Each arm port of our anaerobic chamber is shut by a door inside the window and a bar across the outside. One bolt draws them together; please design it.

Start at the door's inner face and go outward. The acrylic door is 9.5 mm thick with a 12.1 mm hole, the window is 9.5 mm, and the aluminium bar is 9.53 mm with a 12.3 mm hole. A plastic wing knob follows, 19 mm long, tapped M8 right through.

The user tightens the knob by hand. It must come to a hard stop at about 180 N, so that nobody overloads the acrylic. Door and bar together give by an estimated 0.7 mm under that force, to be tested. To open, the knob is backed off two turns and stays on, and the bar is turned 45° about the bolt. The bolt stays with the door and must not turn with the knob.

The inner end sits in humid gas and is wiped with disinfectant. There are two ports per chamber and 100 chambers a year, so 200 bolts.

A shoulder limits the clamping force. Door, window and bar add up to 28.53 mm when they touch, if each has its nominal thickness. The 12 mm shank ends 0.7 mm short of their sum, here at 27.83 mm, so the knob pulls them 0.7 mm further, to about 180 N, and then lands on the shoulder.

With one fixed length of shank, this would hold only for sheets of exactly 9.5 mm. Acrylic sheet commonly varies by 5%, so door and window together can be 0.95 mm thicker or thinner. At 180/0.7 = 257 N/mm, the force at the stop would lie anywhere from nothing to about 420 N. So each port's parts are measured before its bolt is turned: door and bar at their holes, the window where the bar bears on it. The program takes the three thicknesses and moves shoulder, relief, thread and end together. The shank is turned to within 0.05 mm, which is worth 13 N. Each bolt is marked with its port, and if a door, window or bar is replaced, the sum is measured again and the bolt is replaced too if it no longer fits.

The bar turns on this plain shank and not on a thread. Beyond it, a relief 2.5 mm wide and 6.2 mm in diameter lets the threading tool run out, so the knob can reach the shoulder. It is the thinnest section. The clamping force alone gives it 180/30 = 6 MPa, but once the knob has landed, further tightening stretches it between thread and shoulder. A hard 3 N m by hand pulls with about 3000/(0.2 × 8) = 1875 N, or 62 MPa, and twists with at most 64 MPa. Together that is about 127 MPa, below the steel's yield of 205 MPa.

The M8 thread ends 20.2 mm beyond the shoulder, whatever the length of the shank. It passes through the whole knob and still holds it after two turns back.

The head is 27 mm across and 4 mm thick. It spreads the pull over 458 mm² of acrylic, 0.4 MPa, and gives a broad face for the adhesive that keeps the bolt from turning. With the knob on the shoulder, the same 3 N m shears this adhesive by 0.8 MPa at the rim, about half of what a good silicone adhesive bears.

Every surface is round about one axis, so the bolt is turned from bar. Stainless steel 304 withstands the moisture and disinfectant.

The model, in CadQuery:

```python
"""Port bolt. The knob lands on the shoulder 0.7 after the door has landed on the window, at about 180 N."""

import cadquery as cq

DOOR_T, WINDOW_T, BAR_T = 9.5, 9.5, 9.53  # nominal; for each bolt, enter what is measured at its port
BOLT_D, BOLT_HEAD, BOLT_HEAD_H, BOLT_END, BOLT_M, RELIEF_D, RELIEF_W, PULL = 12, 27, 4, 20.2, 8, 6.2, 2.5, 0.7
BOLT_SHANK = DOOR_T + WINDOW_T + BAR_T - PULL
BOLT_L = BOLT_SHANK + BOLT_END

bolt = (
    cq.Workplane("XY", origin=(0, 0, -BOLT_HEAD_H))
    .circle(BOLT_HEAD / 2)
    .extrude(BOLT_HEAD_H)
    .faces(">Z")
    .workplane()
    .circle(BOLT_D / 2)
    .extrude(BOLT_SHANK)
    .faces(">Z")
    .workplane()
    .circle(RELIEF_D / 2)
    .extrude(RELIEF_W)
    .faces(">Z")
    .workplane()
    .circle(BOLT_M / 2)
    .extrude(BOLT_L - BOLT_SHANK - RELIEF_W)
    .faces(">Z")
    .edges()
    .chamfer(0.8)
)

result = bolt
```
